Two a year of the piece that carries a sensor head's tilt servo on its pan servo. Datum: where the two axes cross, x forward, y left, z up.

- Pan horn: ⌀18, top z −36.5, pilot ⌀8 × 1.5; 2.2 tapping screws from below at (0, ±7); central screw from above, head 5.7 wide. Up to 1 N m.
- Tilt servo, slid in from the front: x ±10, y −19.5 to 4.5, z −28.5 to 9.5. Its ears bear at y −10; 2.9 tapping screws at x ±5, z 13 and −32, up to 8 mm deep. Its flat lead leaves the rear at y 1.5 to 4.5, z −22.
- Pivot plate, 20 × 3: inner face y 11.6, foot z −36.5, rear edge x −10; 2.9 screws at x ±5, z −32, up to 10 deep. Its bore must meet the servo's axis.
- Front cover bears at x 10.2.
- A yoke's bridge, 17.5 from the tilt axis and 18 wide, swings from 55 degrees behind upright to 90 ahead.

The servo goes in from the front, so the cradle is a floor with a rear wall and a lug over the servo's top. I print it in PETG on the face at y −10. That face comes out flat for the ears, and the layers run along the wall.

The floor is 7.8 mm thick and fills the room between horn and servo. In it the lower servo screws and the pivot plate's screws share the same two holes from opposite ends. Together they fill at most 18 of its 21.6 mm. The wall is 4.8 mm thick and ends at y 1.5, beside the servo's lead. The lug stays within 17 mm of the tilt axis, 0.5 under the yoke's bridge.

The pivot plate stands on a ledge and against a shoulder, so those two edges line up its bore and the screws only clamp. Underneath, an 8.4 mm recess centres the horn's pilot, and a 6.1 mm hole passes the central screw's head. At 1 N m each horn screw takes 1/0.014 = 71 N.

The model, in build123d:

```python
"""Cradle. Sits on the pan horn and holds the tilt servo by its ears; all above the floor stays inside the yoke's swing."""

from build123d import *

PLAY = 0.2  # a side, in printed and laser-cut pockets
LEAD_IN = 0.4
PILOT_22 = 1.75
PILOT_29 = 2.3
UPPER_Z = 141
TILT_Z = 192.5
SERVO_W = 20
SERVO_EAR_W = 18
SERVO_HOLE_Y = 5
SPLINE_H = 4.2
PAN_COLLAR = 10.8
TILT_L = 38
TILT_AXIS = 9.5
TILT_PITCH = 45
TILT_DOWN = 14.5
TILT_TOP_HOLE, TILT_LOW_HOLE = (TILT_AXIS - TILT_L / 2 + end * TILT_PITCH / 2 for end in (1, -1))
TILT_EAR_Y = -10
PAN_HORN_PILOT = 8
PAN_HORN_SCREW_R = 7
PAN_HORN_TOP = PAN_COLLAR + SPLINE_H
HORN_GRIP = 3.2
HORN_ROOM = 0.3
FLOOR_Z0, FLOOR_Z1 = UPPER_Z + PAN_HORN_TOP - TILT_Z, TILT_AXIS - TILT_L - PLAY
CRADLE_BACK, CRADLE_IN, CRADLE_WALL_Y, CRADLE_LUG_Y, SWING_R = -15, SERVO_W / 2 + PLAY, 1.5, -2, 17
YOKE_T = 3
YOKE_Y1 = TILT_EAR_Y + TILT_DOWN + HORN_GRIP + HORN_ROOM + YOKE_T
CHEEK_Y = YOKE_Y1 + 0.6
CHEEK_T = 3
CHEEK_LEDGE = 2
X, Y, Z = Vector(1, 0, 0), Vector(0, 1, 0), Vector(0, 0, 1)
UP = (Align.CENTER, Align.CENTER, Align.MIN)
CUT = Mode.SUBTRACT


def block(xs, ys, zs, mode=Mode.ADD):
    """A box between two values on each axis."""
    with Locations((min(xs), min(ys), min(zs))):
        Box(*(abs(b - a) for a, b in (xs, ys, zs)), align=Align.MIN, mode=mode)


def rod(start, way, d, length, mode=Mode.ADD):
    with Locations(Plane(start, z_dir=way)):
        Cylinder(d / 2, length, align=UP, mode=mode)


def bore(start, way, d, depth, mouth=0):
    """A hole; mouth is the width of its 45 degree lead-in or countersink."""
    rod(start, way, d, depth, CUT)
    if mouth:
        with Locations(Plane(start, z_dir=way)):
            Cone(d / 2 + mouth, d / 2, mouth, align=UP, mode=CUT)


def outline(plane, *points):
    with BuildSketch(plane) as sketch:
        with BuildLine():
            Polyline(*points, close=True)
        make_face()
    return sketch.sketch


def cradle_back(y, front):
    """The cradle's rear wall in the plane at y, with a lug over the servo that reaches forward to x = front."""
    with BuildSketch(Plane.XZ.offset(-y)) as back:
        Circle(SWING_R)
        with Locations((CRADLE_BACK, 0)):
            Rectangle(front - CRADLE_BACK, SWING_R, align=Align.MIN, mode=Mode.INTERSECT)
        with Locations((CRADLE_BACK, FLOOR_Z0)):
            Rectangle(-CRADLE_IN - CRADLE_BACK, -FLOOR_Z0, align=Align.MIN)
        with Locations((-CRADLE_IN, TILT_AXIS + PLAY)):
            Rectangle(2 * SWING_R, TILT_L, align=(Align.MIN, Align.MAX), mode=CUT)
    return back.sketch


with BuildPart() as cradle:
    block((CRADLE_BACK, CRADLE_IN), (TILT_EAR_Y, CHEEK_Y), (FLOOR_Z0, FLOOR_Z1))
    for far, front in ((CRADLE_WALL_Y, -CRADLE_IN), (CRADLE_LUG_Y, SERVO_EAR_W / 2)):
        extrude(cradle_back(TILT_EAR_Y, front), far - TILT_EAR_Y, dir=Y)
    # the pivot cheek stands on a ledge and against a shoulder, which put its bore on the servo's axis
    outer, under = CHEEK_Y + CHEEK_T, FLOOR_Z0 - CHEEK_LEDGE
    extrude(outline(Plane.YZ.offset(CRADLE_BACK), (CHEEK_Y - CHEEK_LEDGE, FLOOR_Z0), (CHEEK_Y, under), (outer, under), (outer, FLOOR_Z0)), CRADLE_IN - CRADLE_BACK, dir=X)
    block((CRADLE_BACK, -SERVO_W / 2), (CHEEK_Y, outer), (FLOOR_Z0, FLOOR_Z1))
    bore((0, 0, FLOOR_Z0), Z, PAN_HORN_PILOT + 2 * PLAY, 2, LEAD_IN)
    bore((0, 0, FLOOR_Z0), Z, 6.1, FLOOR_Z1 - FLOOR_Z0)  # passes the horn screw's head
    for side in (-1, 1):
        bore((0, side * PAN_HORN_SCREW_R, FLOOR_Z0), Z, PILOT_22, 6)
        bore((side * SERVO_HOLE_Y, TILT_EAR_Y, TILT_TOP_HOLE), Y, PILOT_29, CRADLE_LUG_Y - TILT_EAR_Y)
        bore((side * SERVO_HOLE_Y, TILT_EAR_Y, TILT_LOW_HOLE), Y, PILOT_29, CHEEK_Y - TILT_EAR_Y)

result = cradle.part
```
